A vehicle's propeller turns in a ring that is split across, in the plane of its four steering vanes. This is the aft half. It carries the vanes and guards them.

Datum: the split plane and the ring's axis.

1. The front half ends at the plane with 187 mm outside and 136 mm inside. Round each bush it has a pocket, at least 12 mm wide from 73 to 83 mm off the axis and clear for 7.5 mm ahead of the plane. Over each pivot's head it has a round tongue, 11.4 mm wide, that reaches 5.7 mm aft of the plane, from 91.1 to 93.2 mm off the axis.
2. Four bushes, 8 mm outside and 15 mm long, lie in the plane at top, bottom and both sides, from 67.3 to 82.3 mm off the axis.
3. Each vane's pivot, with a head of 11 mm, goes in from outside before the halves are joined.
4. Each vane takes up to 22 N sideways, 42 mm off the axis. The vanes reach 35 mm aft of the plane.
5. Four M3 screws come through from ahead on the diagonals, 83 mm off the axis, and enter 5.5 mm.
6. Seawater, and knocks against quays. 12 a year.

The bushes lie exactly in the split plane, so a plain half ring would hold only half of each. I add a lug of 11.4 mm round every bush, standing 5.7 mm forward of the plane, in the front half's pocket. It closes the seat over the outer 9 mm, and the vanes can be fitted complete before the ring is joined. A vane's 22 N acts 33 mm inboard of the bush's middle, which gives 0.7 N m for the seat to hold.

Lugs on a curved ring suit laser-sintering in PA12, which also survives knocks and seawater. Sintered bores are not accurate enough for a pivot, so the seats are 8.3 mm and the bushes are lined up and bonded.

Outside each lug a 12.2 mm opening admits the pivot's head, and then the front half's tongue with 0.4 mm round it. The ring is 42 mm long and covers the vanes' trailing edges. Its bore widens from 136 to 152 mm, and its rear lip is rounded. Four 4 mm holes, 8 mm deep, take threaded inserts.

CAD program (build123d, mm):

```python
"""Nozzle. The ring's aft half, which carries the vanes. Its origin is where the ring's axis meets the split plane; x runs forward."""

from build123d import *

FORE = Rot(0, 90, 0)
UP = (Align.CENTER, Align.CENTER, Align.MIN)
DOWN = (Align.CENTER, Align.CENTER, Align.MAX)


def radial(x, clock=0, radius=0):
    """A place about the ring's axis, with z pointing outward."""
    return Pos(x, 0, 0) * Rot(clock, 0, 0) * Pos(0, 0, radius)


QUARTERS, DIAGONALS = (0, 90, 180, 270), (45, 135, 225, 315)
FAIRING_PLAY = 0.4
VANE_AT = 2638
RING_END = 2680
RING_R = 93.5
DUCT_R = 68
NOZZLE_SCREW_R = 83
VANE_BUSH_R = 67.3
VANE_LUG_R = 5.7
VANE_LUG_LENGTH = 9
SMALL_BUSH = (6.15, 8, 15)
GLUE_PLAY = 0.3  # the bushes are bonded into their sintered seats, lined up on a mandrel


def outline(points, plane=Plane.XY):
    """A closed sketch through the points; a third number is the radius of the arc that ends at that point (positive: clockwise)."""
    with BuildSketch(plane, mode=Mode.PRIVATE) as sketch:
        with BuildLine():
            for a, b in zip(points, [*points[1:], points[0][:2]]):
                if len(b) > 2:
                    RadiusArc(a[:2], b[:2], b[2])
                elif a[:2] != b:
                    Line(a[:2], b)
        make_face()
    return sketch.sketch


def turn(profile, axis=Axis.Z, mode=Mode.ADD):
    revolve(outline(profile, Plane.XY if axis == Axis.X else Plane.ZX), axis, mode=mode)


def vane_seats(x, play):
    with Locations([radial(x, a, VANE_BUSH_R + SMALL_BUSH[2]) for a in QUARTERS]):
        Cylinder((SMALL_BUSH[1] + play) / 2, SMALL_BUSH[2] + 2, align=DOWN, mode=Mode.SUBTRACT)


end = VANE_AT - RING_END
with BuildPart() as nozzle:
    turn([(0, DUCT_R), (0, RING_R), (end + 2, 82, -80), (end + 2, 76, -3.3), (0, DUCT_R, 300)], Axis.X)
    with Locations([radial(0, a, VANE_BUSH_R + SMALL_BUSH[2]) for a in QUARTERS]):  # a lug round each bush, and the way in for the pivot
        Cylinder(VANE_LUG_R, VANE_LUG_LENGTH, align=DOWN)
        Cylinder(VANE_LUG_R + FAIRING_PLAY, RING_R, align=UP, mode=Mode.SUBTRACT)
    vane_seats(0, GLUE_PLAY)
    with Locations([radial(0, a, NOZZLE_SCREW_R) * FORE for a in DIAGONALS]):
        Cylinder(2, 8, align=DOWN, mode=Mode.SUBTRACT)

result = nozzle.part
```
